Please design the service side of a demo cabinet: a wall with an opening, which two removable panels will close. The panels are cut to suit your opening.

Heights are from the floor, widths from the wall's upright centre line. The wall covers from 22 mm up to the worktop's surface at 1,270 mm. It lies on two frame posts that reach from 358 to 398 mm on each side; front and rear walls cover its edges there. The posts stand on the floor plate, at 130 mm, and rails between them cross behind the wall from 130 to 170 mm and from 1,215 to 1,255 mm. Behind it, a jamb strip stands on each side from 298 to 358 mm. The panels sit on the jambs by pins and studs 310 mm from the centre line; the studs' feet are 10 mm across.

Through the opening a technician must reach the levelling feet under the floor plate, whose underside is at 120 mm, and the wiring right under the worktop. The wall carries only knocks. Yearly need: 2,000.

With no load but knocks, 2 mm of DC01 sheet on a steel frame is enough. It is laser cut flat, then folded once. Posts and jambs stiffen its sides, and the fold its sill.

The sheet is 796 x 1,248 mm. One opening of 650 x 1,188 mm serves both panels, so the wall adds no crossbar to the frame's two rails; a hand reaches the wiring from below the upper one. Its side edges lie 325 mm from the centre line, 10 mm outside the studs' feet, which leaves the panels an edge beyond their studs. The 73 mm left on each side covers the whole post and 33 mm of the jamb.

The opening starts at 62 mm, below the floor plate, so that a hand gets to the levelling feet, and ends 20 mm under the top. A flat sill, only 40 mm high, would stay limp even when the wall is fixed, because the frame ends 58 mm above it. A kick of 100 N at its middle gives up to 100 x 650 / 4 = 16,250 Nmm on a section of 40 x 2² / 6 = 26.7 mm³, which is 610 MPa, or half that if its ends are held stiffly; DC01 yields at 280 MPa or less. So the opening's lower edge has a flange folded inward, 640 mm long and 20 mm deep from the wall's outer face, which brings the section to about 218 mm³ and the stress down to 75 MPa. As an angle bends askew, it may reach 93 MPa; the softest DC01 yields at 140 MPa. A relief at each end, 5 mm wide and 6 mm deep, keeps the fold from tearing the sheet. The corners have a 2 mm radius.

The part in FreeCAD (millimetres):

```python
"""Right wall. The origin is the middle of its inner face, 646 mm above the floor; y points up and z out of the cabinet."""

import FreeCAD as App
import Part
from FreeCAD import Vector

CABINET_D = 800
CABINET_TOP = 1270
SKIRT_Z = 22
SHEET_T = 2
WALL_H = CABINET_TOP - SKIRT_Z
FRAME_D = CABINET_D - 2 * SHEET_T
OPENING_W = 650
OPENING_TOP = 20
OPENING_SILL = 40
OPENING_H = WALL_H - OPENING_TOP - OPENING_SILL
FOLD_L = 640
FOLD_W = 20  # from the wall's outer face
FOLD_RELIEF = 6
BEND_Y = OPENING_SILL - 2 * SHEET_T - WALL_H / 2  # where the sill's bend begins

wall = Part.makeBox(FRAME_D, WALL_H, SHEET_T, Vector(-FRAME_D / 2, -WALL_H / 2, 0))
opening = Part.makeBox(
    OPENING_W,
    OPENING_H + FOLD_RELIEF,
    SHEET_T,
    Vector(-OPENING_W / 2, OPENING_SILL - FOLD_RELIEF - WALL_H / 2, 0),
)
opening = opening.makeFillet(2, [e for e in opening.Edges if e.BoundBox.ZLength > SHEET_T / 2])
wall = wall.cut(opening)

# between the reliefs the sill rises to its bend
sill = Part.makeBox(FOLD_L, FOLD_RELIEF, SHEET_T, Vector(-FOLD_L / 2, BEND_Y - FOLD_RELIEF, 0))

# the fold that stiffens the sill
profile = Part.Face(Part.makePolygon([
    Vector(-FOLD_L / 2, BEND_Y, 0),
    Vector(FOLD_L / 2, BEND_Y, 0),
    Vector(FOLD_L / 2, BEND_Y, SHEET_T),
    Vector(-FOLD_L / 2, BEND_Y, SHEET_T),
    Vector(-FOLD_L / 2, BEND_Y, 0),
]))
bend = profile.revolve(Vector(0, BEND_Y, -SHEET_T), Vector(-1, 0, 0), 90)
fold = Part.makeBox(
    FOLD_L,
    SHEET_T,
    FOLD_W - 2 * SHEET_T,
    Vector(-FOLD_L / 2, BEND_Y + SHEET_T, SHEET_T - FOLD_W),
)

result = wall.multiFuse([sill, bend, fold]).removeSplitter()
Part.show(result)
```
